An overhung pot turns at 25 rpm on a 12 mm shaft, and this part holds the shaft's bearings between a bracket and a gear motor. Datum is the bracket's front face, measured backwards. The bracket is 3 thick with a 24.3 hole and four 4.5 holes on a 35 circle. Two 6001 bearings (12 × 28 × 8) sit at 4 to 12 and 20 to 28, already on the shaft, and go in from the motor's side. The motor's face is at 30; it is 42 across, has a 28 mm spigot 1.8 high and four M4 threads on the same 35 circle. A V-ring on the shaft seals against the front, running out to 18 mm diameter. The shaft's set screw at 16 must be reachable with a 2 mm key. The pot pulls 23 N across the shaft, 130 ahead of the datum. Damp, dusty with carrier. 80 a year.

With the bearings only 16 mm apart, alignment matters more than strength: 23 N so far out loads the front one with 23 × 154/16 = 221 N. So both seats are one straight bore of 28.02, cut in one set-up. The rings slide in and are held with retaining compound. The bore's last 2 mm centre the motor's spigot.

Aluminium 6061-T6 turns fast, and black anodising protects it from the damp. A layer of 10 to 20 µm narrows the bore by 0.01 to 0.02, up to all of the rings' play, so 28.02 is the size after anodising: the bore is turned larger by that much, or masked. The model still has the bore at 28.02, with no allowance for the layer.

- The body is 44 across and 27 long. A 24 mm pilot fills the bracket's hole and ends flush with its front, which gives the V-ring a turned face to run on.
- The front wall has a 13 mm hole for the shaft and a shoulder for the first bearing.
- Four 4.5 holes let long screws clamp bracket, block and motor together. They leave only 1.2 mm to the bore.
- A 5 mm cross hole at 16 passes the key from above; its lower end drains. Left open, its upper end would let drips and carrier in between the bearings, behind the V-ring, so a push-in rubber plug for a 5 mm hole closes it once the set screw is tight. The plug's stem is at most 8 long, as the wall is thick, and so stays clear of the shaft. The drain still lets damp and dust in, so the shaft's designer is asked to fit sealed bearings, 6001-2RS, which have the same 12 × 28 × 8.

CAD program (CadQuery, mm):

```python
"""Bearing block.

Z runs forward along the shaft; the brief's datum, the bracket's front face, lies at z = -25.
"""

import cadquery as cq

PLATE = 3.04
CLEAR = {3: 3.4, 4: 4.5, 6: 6.6, 8: 9}
SEAT_PLAY = 0.02
DRIVE_FACE = -25
DRIVE_SEAT = DRIVE_FACE - PLATE
POT_SHAFT, POT_BEARING, POT_BEARING_W = 12, 28, 8  # bearing 6001
POT_BEARINGS = (-37, -53)  # lower faces
POT_SET_Z = -41
BLOCK_D, BLOCK_END, BLOCK_PILOT, BLOCK_PCD = 44, -55, 24, 35
KEY_HOLE = 5  # the key's way to the pot shaft's set screw, closed by a rubber plug on top, and a drain underneath


def disc(d, bottom, top):
    """A cylinder on the shaft's axis between two heights."""
    return cq.Workplane("XY", origin=(0, 0, bottom)).circle(d / 2).extrude(top - bottom)


seat, lip = (POT_BEARING + SEAT_PLAY) / 2, POT_BEARINGS[0] + POT_BEARING_W

pilot = disc(BLOCK_PILOT, DRIVE_SEAT, DRIVE_FACE).faces(">Z").edges().chamfer(0.4)
screws = (
    cq.Workplane("XY", origin=(0, 0, BLOCK_END))
    .polarArray(BLOCK_PCD / 2, 45, 360, 4)
    .circle(CLEAR[4] / 2)
    .extrude(DRIVE_FACE - BLOCK_END)
)
key_way = cq.Workplane("XZ", origin=(0, 0, POT_SET_Z)).circle(KEY_HOLE / 2).extrude(BLOCK_D, both=True)

housing = (
    disc(BLOCK_D, BLOCK_END, DRIVE_SEAT)
    .edges("%CIRCLE")
    .chamfer(0.5)
    .union(pilot)
    .cut(disc(POT_SHAFT + 1, BLOCK_END, DRIVE_FACE))
    .cut(disc(2 * (seat - 3), BLOCK_END, lip + 0.6))
    .cut(disc(2 * seat, BLOCK_END, lip))
    .faces("<Z")
    .edges(cq.selectors.RadiusNthSelector(0))
    .chamfer(0.5)
    .cut(screws)
    .cut(key_way)
)

result = housing
```
